A small belt conveyor has two side rails, joined by two of these beams, which also carry the sliding bed. 500 are needed a year.

Heights are from the rails' lower edge, y from mid-width.

- Rails: flat seats 743 mm apart and 16 mm wide, each with two 5.5 mm holes for M5 screws at heights 22 and 40.
- Bed: two 3 mm plates with undersides at height 67, held by M3 screws at y = ±42.25, ±192.25 and ±342.25.
- A guide rib under the belt crosses at y = 0. Its tip is 4 mm wide and runs at height 67.
- An electronics box hangs on one side face by two M4 screws at height 22, y = -231 and -87. Their heads bear on the opposite face.
- The belt returns underneath at height 10; stay above 13.
- Load: 670 N at mid-span, indoors.

The beam needs the same features along its length and accurate ends, so it is extruded in 6063-T6 and faced to 743 mm. It is 14 mm wide, which leaves 2 mm in the rail's seat, and runs from height 16 to 67.

With 670 N at mid-span the moment is 670 × 743 / 4 = 124 N m. The two 2 mm side walls alone, 50 mm high, give 1,667 mm³ and 75 MPa, so the rest of the section can be hollow.

Two round ports run through the profile at heights 22 and 40. Their ends are tapped M5, 15 mm deep, so no brackets are needed. The top has a 5.2 mm slot for M3 nuts, which spares six tapped holes.

A notch 8 mm wide and 1 mm deep clears the guide rib. Two 4.5 mm cross holes take the box screws. Both beams have them, so they are identical.

The part in OpenSCAD (millimetres):

```openscad
// Cross member.

$fn = 96;

RAIL_Y = 385;  // outer faces of the rails
GROOVE_W = 8;
RAIL_H = 70;
PROFILE_R = 0.4;
RAIL_SEAT = 13.5;
MEMBER_W = 14;
MEMBER_Z = 16;
MEMBER_WALL = 2;
// heights of the M5 screw ports, metal round them, thread depth
MEMBER_PORTS = [22, 40];
MEMBER_BAND = 10;
MEMBER_TAP = 15;
// standard slot 5 for M3 drop-in nuts
NUT_MOUTH = 5.2;
NUT_LIP = 1.8;
NUT_DEEP = 6.3;
BED_T = 3;
BED_Z = RAIL_H - BED_T;
MEMBER_L = 2 * (RAIL_Y - RAIL_SEAT);  // both ends are faced
MEMBER_NOTCH = 1;  // under the V-guide
BOX_L = 152;
BOX_INSET = 150;
BOX_END = 8;
BOX_Y = BOX_INSET + BOX_L / 2 - RAIL_Y;
BOX_ENDS = [for (way = [-1, 1]) way * (BOX_L - BOX_END) / 2];
M5_PITCH = 0.8;
M4_CLEAR = 4.5;
eps = 0.01;

// rounds every corner of a profile, outer and inner
module round_corners(r) {
    offset(r = -r) offset(delta = r)
        offset(r = r) offset(delta = -r)
            children();
}

module slot(width, z0, z1) {
    translate([-width / 2, z0]) square([width, z1 - z0]);
}

module member_section() {
    room = MEMBER_W - 2 * MEMBER_WALL;
    lower = MEMBER_PORTS[0];
    upper = MEMBER_PORTS[1];
    difference() {
        round_corners(PROFILE_R)
            difference() {
                slot(MEMBER_W, MEMBER_Z, BED_Z);
                slot(NUT_MOUTH, BED_Z - NUT_DEEP, BED_Z + NUT_DEEP);
                slot(room, BED_Z - NUT_DEEP, BED_Z - NUT_LIP);
                slot(room, upper + MEMBER_BAND / 2, BED_Z - NUT_DEEP - MEMBER_WALL);
                slot(room, lower + MEMBER_BAND / 2, upper - MEMBER_BAND / 2);
            }
        for (z = MEMBER_PORTS)
            translate([0, z]) circle(d = 5 - M5_PITCH);
    }
}

module member() {
    difference() {
        rotate([90, 0, 0])
            linear_extrude(MEMBER_L, center = true) member_section();

        for (way = [-1, 1], z = MEMBER_PORTS)
            translate([0, way * (MEMBER_L / 2 - MEMBER_TAP), z])
                rotate([-way * 90, 0, 0])
                    cylinder(d = 5, h = MEMBER_TAP + eps);

        for (y = BOX_ENDS)
            translate([0, BOX_Y + y, MEMBER_PORTS[0]])
                rotate([0, 90, 0])
                    cylinder(d = M4_CLEAR, h = 2 * MEMBER_W, center = true);

        translate([-MEMBER_W, -GROOVE_W / 2, BED_Z - MEMBER_NOTCH])
            cube([2 * MEMBER_W, GROOVE_W, BED_T]);
    }
}

member();
```
